A balancing cylinder pulls on a robot's link arm through this pin. Take the middle plane of the rod's eye as zero.

The eye is 60 mm wide and has a self-lubricating bronze bush with a 60 mm bore. There is a lug on one side only, from 32 to 135 mm, with a reamed 60 mm bore. On the other side a wall stands 40 mm from zero; it is a raw iron casting, and the pin sweeps past its edge as the link arm swings. With the link arm leaning 12° back from upright, the wall is open behind the pin, which can then move 170 mm that way and leave through a window beside it. A 90 mm keeper disc with a hole for one M12 screw lies against the lug's outer face. An M12 set screw reaches the pin from the side, 100 mm from zero, to stop it turning.

The pull is 113 kN in work and 147 kN at test pressure, and the eye swings on the pin all day. 150 pins a year; each must come out for repair.

With a lug on one side only, the pin is a cantilever. The pull acts 32 mm from the lug, so 147 kN × 32 mm = 4.7 kNm. On a 60 mm section that is 222 MPa, which is why I take 42CrMo4 and not plain carbon steel. The bush sees 113,000 / (60 × 60) = 31 MPa.

It is turned in one piece. The shank is 59.96 mm and slides into the reamed bore, so it can be drawn again. A head of 75 × 5 mm keeps the eye on and stops 4 mm short of the wall. A raw casting of this size can be 2 mm out: a head of 8 mm would leave a gap of only 1 mm, and could then rub on it. The other end is flush with the lug and tapped M12 for the keeper's screw.

The set screw drops into a 12.5 mm hole, 8 mm deep. It lies 68 mm inside the lug, away from the highest bending stress. The pin is blackened.

The model, in OpenSCAD:

```openscad
// Rod pin: z runs from the head's outer face, 36 mm from the eye's middle plane on the wall's side, toward the lug.

$fn = 96;
eps = 0.01;

LEAD_IN = 1;
PLAY = 0.04;
PITCH = 1.75;  // ISO 261: coarse, M12

PIVOT_PIN = 60;
ROD_LUG_NEAR = -135;
PIN_LOCK_Y = -100;  // the head of the screw that keeps the rod pin from turning
END_SCREW = 12;
END_SCREW_DEPTH = 28;
EYE_FLATS = 60;

HEAD = 75;
HEAD_HEIGHT = 5;  // the thin head clears the raw wall by 4
SHAFT = PIVOT_PIN - PLAY;
LENGTH = 6 + EYE_FLATS / 2 - ROD_LUG_NEAR;
LOCK_HOLE = 12.5;
LOCK_HOLE_DEPTH = 8;
LOCK_HOLE_Z = 6 + EYE_FLATS / 2 - PIN_LOCK_Y;

// A drilled hole down from z = 0, with the drill's point below its depth.
module plain_hole(d, depth) {
    r = d / 2;
    rotate_extrude()
        polygon([[0, eps], [r, eps], [r, -depth], [0, -depth - 0.6 * r]]);
}

module tapped_hole(d, depth, pitch) {
    translate([0, 0, -depth])
        cylinder(d = d, h = depth + eps);
    plain_hole(d - pitch, depth + 3 * pitch);
}

// The turned piece, with its outer corners chamfered.
module pin_body() {
    rotate_extrude()
        polygon([
            [0, 0],
            [HEAD / 2 - LEAD_IN, 0],
            [HEAD / 2, LEAD_IN],
            [HEAD / 2, HEAD_HEIGHT - LEAD_IN],
            [HEAD / 2 - LEAD_IN, HEAD_HEIGHT],
            [SHAFT / 2, HEAD_HEIGHT],
            [SHAFT / 2, LENGTH - LEAD_IN],
            [SHAFT / 2 - LEAD_IN, LENGTH],
            [0, LENGTH]
        ]);
}

module rod_pin() {
    difference() {
        pin_body();
        translate([0, 0, LENGTH])
            tapped_hole(END_SCREW, END_SCREW_DEPTH, PITCH);
        translate([-PIVOT_PIN / 2, 0, LOCK_HOLE_Z])
            rotate([0, -90, 0])
                plain_hole(LOCK_HOLE, LOCK_HOLE_DEPTH);
    }
}

rod_pin();
```
